At the lower end of an extruder barrel, a round adapter leads the melt to the nozzle. A ring on the barrel must draw the adapter up, so that the joint seals on the barrel's end face.

From the adapter's top face, upward:

- Barrel: outside thread M56 x 2; its shoulder is 32.5 mm up.
- Adapter: 107 mm across, with six M8 threads on a 90 mm circle. The barrel's end sits in a 50 mm recess in it.
- Screws go in from above, past a 72 mm heater higher on the barrel. A pressure transducer and a rupture disc, screwed into the barrel's side 42 mm up, overhang two of the six: they are fitted after the screws, and come out before them.
- Pressure: 200 bar. Assume that melt creeps out to the recess's edge.
- Temperature: 300 °C.
- It is taken apart for cleaning.

The yearly need is ten.

The melt pushes the adapter off with 20 N/mm² x 1,963 mm² = 39 kN, or 6.5 kN on each of the six screws. M8 screws can be preloaded well above that.

All of the preload must reach the seal. The ring therefore touches neither neighbour's face: it stays 0.5 mm above the adapter and 0.5 mm below the barrel's shoulder, and hangs on its thread alone. That makes it 31.5 mm high, with M56 x 2 over its full height.

The heads are sunk 9 mm, and 22.5 mm of metal stays under them. The outside is 117 mm, which leaves about 6 mm beyond each counterbore.

It is a round piece with one thread, so it is turned and parted from bar, and the screw holes are made on the mill. Stainless 304 doesn't rust or scale at 300 °C, but its thread can gall, so it is put together with anti-seize paste. The ring then still unscrews for cleaning.

The model, in FreeCAD:

```python
"""Die flange."""

import math
import FreeCAD as App
import Part
from FreeCAD import Vector

METRIC = {3: (0.5, 3.4, 5.5, 2.5, 6.5), 4: (0.7, 4.5, 7, 3, 8), 5: (0.8, 5.5, 8.5, 4, 9.5), 6: (1, 6.6, 10, 5, 11), 8: (1.25, 9, 13, 6, 14.5),
          10: (1.5, 11, 16, 8, 17.5), 12: (1.75, 13.5, 18, 10, 20), 16: (2, 17.5, 24, 14, 26), 24: (3, 26, 36, 19, 40)}
CLAMP_GAP = 0.5
BARREL_THREAD = 56
DIE_D = 117
FLANGE_H = 32
DIE_CIRCLE = 90


def on_z(z, points):
    """Seats at (x, y) on a face that looks along z."""
    return [Vector(x, y, z) for x, y in points]


def circle(diameter, count, start=0):
    return [(diameter / 2 * math.cos(a), diameter / 2 * math.sin(a)) for a in (math.radians(start + 360 * k / count) for k in range(count))]


def bore(shape, seats, diameter, depth):
    return shape.cut([Part.makeCylinder(diameter / 2, depth, seat, Vector(0, 0, -1)) for seat in seats])


def clearance(shape, seats, size, depth, counterbore=0):
    shape = bore(shape, seats, METRIC[size][1], depth)
    if counterbore:
        shape = bore(shape, seats, METRIC[size][4], counterbore)
    return shape


def outline(points):
    """A closed face on the XZ plane: the half section (radius, z) of a turned piece."""
    corners = [Vector(r, 0, z) for r, z in points]
    return Part.Face(Part.makePolygon(corners + corners[:1]))


flange = outline([(BARREL_THREAD / 2, CLAMP_GAP), (DIE_D / 2, CLAMP_GAP), (DIE_D / 2, FLANGE_H - 1), (DIE_D / 2 - 1, FLANGE_H), (BARREL_THREAD / 2, FLANGE_H)]).revolve(Vector(0, 0, 0), Vector(0, 0, 1), 360)  # M56 x 2
flange = clearance(flange, on_z(FLANGE_H, circle(DIE_CIRCLE, 6)), 8, FLANGE_H, counterbore=9)

result = flange
Part.show(result)
```
